- Insulating block at the rear of a network jack: holds eight wire terminals, guides the wires, keeps the circuit board in the metal body, and latches the jack in its panel with finger release.
- Positions, mm: x back from the port's face; y, z from the axis.
- Body: room ±7.1 (y) x ±6.5 (z), open at the rear; side windows 5 wide whose rear faces are at x 14.2, reached by channels to z ±7.3. On the -y side a block, |z| up to 2.5, stands out to y -9.65.
- Board: 14 x 12, back at x 14.0, thickness ±0.16. Eight soldered contact tails stand 0.6 out of its back, at y -4.1 and -5.85, |z| up to 3.8.
- Terminals: 2.2 x 0.38, y ±1.7 and ±4.7, z ±4.8, tips at x 24.3. Wires, 0.9 to 1.45 thick, cross them along z and end at x 22.5.
- Panel: front face at x 8.1 to 8.3, opening's edge at y -11.3 to -11.7.
- V-0, 500,000 yearly. A wire cap fits one way only.

Latch and snap arms must bend while the block insulates, so I mould it in V-0 polycarbonate, all with a straight pull along x.

The panel latch runs forward on two legs, 1.4 mm thick, that straddle the body's block. Its barb stands at y -12.35, so it overlaps the panel by 0.65 mm in the largest opening. In the smallest it must move at least 1.05 mm over about 10 mm of leg: 1.5 x 1.4 x 1.05 / 10.3² = 2% strain, which polycarbonate takes.

Two side arms snap into the windows. Their barbs have 0.25 mm of play, so they still engage over the thickest board. A skirt rests on the edge of the board's back and keeps it in.

Two towers, 2.1 mm thick, hold four terminals each in pockets with funnelled entries. Slots 1.55 mm wide let the thickest wire down to x 22.5 with room to spare. The towers' ends are chamfered, and a post at one side means the cap above goes on only one way round.

The model, in CadQuery:

```python
"""IDC housing."""

import cadquery as cq

DRAFT = 0.6
SHUT_OFF = 2.5
HALF_W = 8.3
WINDOW_X1 = 14.2
PANEL_X = 8.1  # the latch barb's rear face, which catches the panel's front
ROOM_Y, ROOM_Z = 7.1, 6.5
BOARD_X = 12.4
BOARD_T = 1.6
BOARD_BACK = BOARD_X + BOARD_T
TAIL_OUT = 0.6
CARRIER_Z = 4.4
IDC_T = 0.38
IDC_W = 2.2
IDC_Z, IDC_YS = 4.8, (-4.7, -1.7, 1.7, 4.7)
FLOOR_X0, FLOOR_X1, FLOOR_Y, FLOOR_Z = 19.0, 20.2, 8.0, 7.2
PLASTIC_WALL, PLAY, LEAD_IN = 1.0, 0.1, 0.4
SNAP_X, SNAP_Y, SNAP_GAP, SNAP_BARB, SNAP_T = 13.3, 2.5, 0.8, 0.45, 0.75
SNAP_PLAY = 0.25  # behind the barbs, so that they snap in over the thickest board
TOWER_X, TOWER_Y, TOWER_T = 24.5, 6.9, 2.1
WIRE_SLOT = 1.55
WIRE_FLOOR_X = 21.3
KEY_POST_Z = 2.0
LATCH_Z, LATCH_GAP_Z, LATCH_GAP_X = 5.3, 2.75, 10.8
LATCH_TIP_X, LATCH_TIP_Y, LATCH_SEAT_Y, LATCH_BARB_Y, LATCH_T = 5.6, 10.5, 11.5, 12.35, 1.4
LATCH_KNEE, LATCH_ROOT_X = (17.0, 11.0), 19.8


def mirrored(half):
    """An outline from its half at v > 0."""
    return half + [(u, -v) for u, v in reversed(half)]


def block(start, end, y0, y1, z0, z1, r=0, draft=0):
    """A rectangle across X at start, extruded to end and narrowing by the draft, its long edges rounded."""
    way = 1 if end > start else -1
    plane = cq.Plane(origin=(start, (y0 + y1) / 2, (z0 + z1) / 2), xDir=(0, 1, 0), normal=(way, 0, 0))
    solid = cq.Workplane(plane).rect(y1 - y0, z1 - z0).extrude(abs(end - start), taper=draft)
    return solid.edges("not(<X or >X)").fillet(r) if r else solid


def centred(start, end, y, z, r=0, draft=0):
    return block(start, end, -y, y, -z, z, r, draft)


def pair(solid):
    """A feature and its mirror image on the other side of the jack."""
    return solid.mirror("XY", union=True)


def latch_outline():
    """The panel latch from the side: root, knee, seat, barb, ramp, and back along its underside."""
    (knee_x, knee_y), root_y = LATCH_KNEE, ROOM_Y - PLAY
    under = LATCH_SEAT_Y - LATCH_T
    return [(LATCH_ROOT_X, -root_y), (LATCH_ROOT_X, -FLOOR_Y), (knee_x, -knee_y), (PANEL_X, -LATCH_SEAT_Y), (PANEL_X, -LATCH_BARB_Y), (PANEL_X - 0.3, -LATCH_BARB_Y),
            (LATCH_TIP_X, -LATCH_TIP_Y), (LATCH_TIP_X, 0.3 - LATCH_TIP_Y), (PANEL_X, -under), (knee_x - 0.55, LATCH_T - 0.1 - knee_y), (FLOOR_X0 - 0.6, -root_y)]


def latch_plan():
    """The latch's width, less the U between its legs."""
    width = centred(FLOOR_X1, LATCH_TIP_X, 2 * LATCH_BARB_Y, LATCH_Z, draft=SHUT_OFF)
    gap = (
        cq.Workplane("XZ")
        .polyline(mirrored([(LATCH_GAP_X, LATCH_GAP_Z - 0.1), (FLOOR_X1, LATCH_GAP_Z)]))
        .close()
        .extrude(2 * LATCH_BARB_Y)
        .edges("|Y and <X")
        .fillet(LATCH_GAP_Z - 0.2)
    )
    return width, gap


skirt_y, skirt_z = ROOM_Y - PLAY / 2, ROOM_Z - PLAY / 2

# Floor, and the skirt that keeps the board in
housing = (
    centred(FLOOR_X0, BOARD_BACK, skirt_y, skirt_z, 0.6, DRAFT)
    .cut(centred(BOARD_BACK, FLOOR_X0, skirt_y - PLASTIC_WALL - PLAY, skirt_z - PLASTIC_WALL - PLAY, 0.3, DRAFT))
    .cut(centred(BOARD_BACK, FLOOR_X0, SNAP_Y + SNAP_GAP, HALF_W, draft=DRAFT))
    .cut(block(BOARD_BACK, BOARD_BACK + TAIL_OUT + 0.5, -ROOM_Y, 0, -CARRIER_Z, CARRIER_Z))
    .union(centred(FLOOR_X0, FLOOR_X1, FLOOR_Y, FLOOR_Z, 0.5))
)

# Two arms, relieved over the board, whose barbs snap into the body's windows
catch, crest = WINDOW_X1 - SNAP_PLAY, FLOOR_Z + SNAP_BARB
arm = [(FLOOR_X0, FLOOR_Z - PLASTIC_WALL - PLAY), (FLOOR_X0, FLOOR_Z), (catch, FLOOR_Z + PLAY / 2), (catch, crest), (catch - 0.15, crest), (SNAP_X, FLOOR_Z),
       (SNAP_X, FLOOR_Z - SNAP_T), (catch, FLOOR_Z - SNAP_T), (catch + LEAD_IN, FLOOR_Z - PLASTIC_WALL)]
snap = (
    cq.Workplane("XZ", origin=(0, SNAP_Y, 0))
    .polyline(arm)
    .close()
    .extrude(2 * SNAP_Y)
    .intersect(centred(FLOOR_X0, SNAP_X, SNAP_Y, 2 * HALF_W, draft=SHUT_OFF))
)
housing = housing.union(pair(snap))

# Two towers, chamfered for the cap, with wire slots and funnelled pockets for the terminals; the post that keys the cap
tower = (
    block(FLOOR_X1, TOWER_X, -TOWER_Y, TOWER_Y, IDC_Z - TOWER_T / 2, IDC_Z + TOWER_T / 2, 0.5, DRAFT)
    .faces(">X")
    .edges()
    .chamfer(LEAD_IN)
)
housing = housing.union(pair(tower))
w, t = IDC_W / 2 + PLAY / 2, IDC_T / 2 + 0.04
pocket = mirrored([(FLOOR_X0, t + LEAD_IN * 0.7), (FLOOR_X0 + LEAD_IN, t), (TOWER_X, t)])
for y in IDC_YS:
    wire_slot = block(TOWER_X, WIRE_FLOOR_X, y - WIRE_SLOT / 2, y + WIRE_SLOT / 2, IDC_Z - TOWER_T, IDC_Z + TOWER_T, draft=DRAFT)
    terminal = cq.Workplane("XZ", origin=(0, y + w, IDC_Z)).polyline(pocket).close().extrude(2 * w)
    housing = housing.cut(pair(wire_slot)).cut(pair(terminal))
housing = housing.union(
    block(FLOOR_X1, TOWER_X - 0.3, FLOOR_Y - PLASTIC_WALL - 2 * PLAY, FLOOR_Y, -KEY_POST_Z, KEY_POST_Z, draft=DRAFT)
)

# Keystone panel latch on two legs
width, gap = latch_plan()
knee_x, knee_y = LATCH_KNEE
latch = (
    cq.Workplane("XY", origin=(0, 0, -HALF_W))
    .polyline(latch_outline())
    .close()
    .extrude(2 * HALF_W)
    .edges(cq.selectors.NearestToPointSelector((knee_x, -knee_y, 0)))
    .fillet(3.0)
    .edges(cq.selectors.NearestToPointSelector((knee_x - 0.55, LATCH_T - 0.1 - knee_y, 0)))
    .fillet(1.8)
    .intersect(width)
    .faces("<Z or >Z")
    .edges()
    .filter(lambda e: e.Center().x < LATCH_ROOT_X - 0.1 and e.Center().y < -ROOM_Y)
    .fillet(0.15)
    .cut(gap)
)

result = housing.union(latch)
```
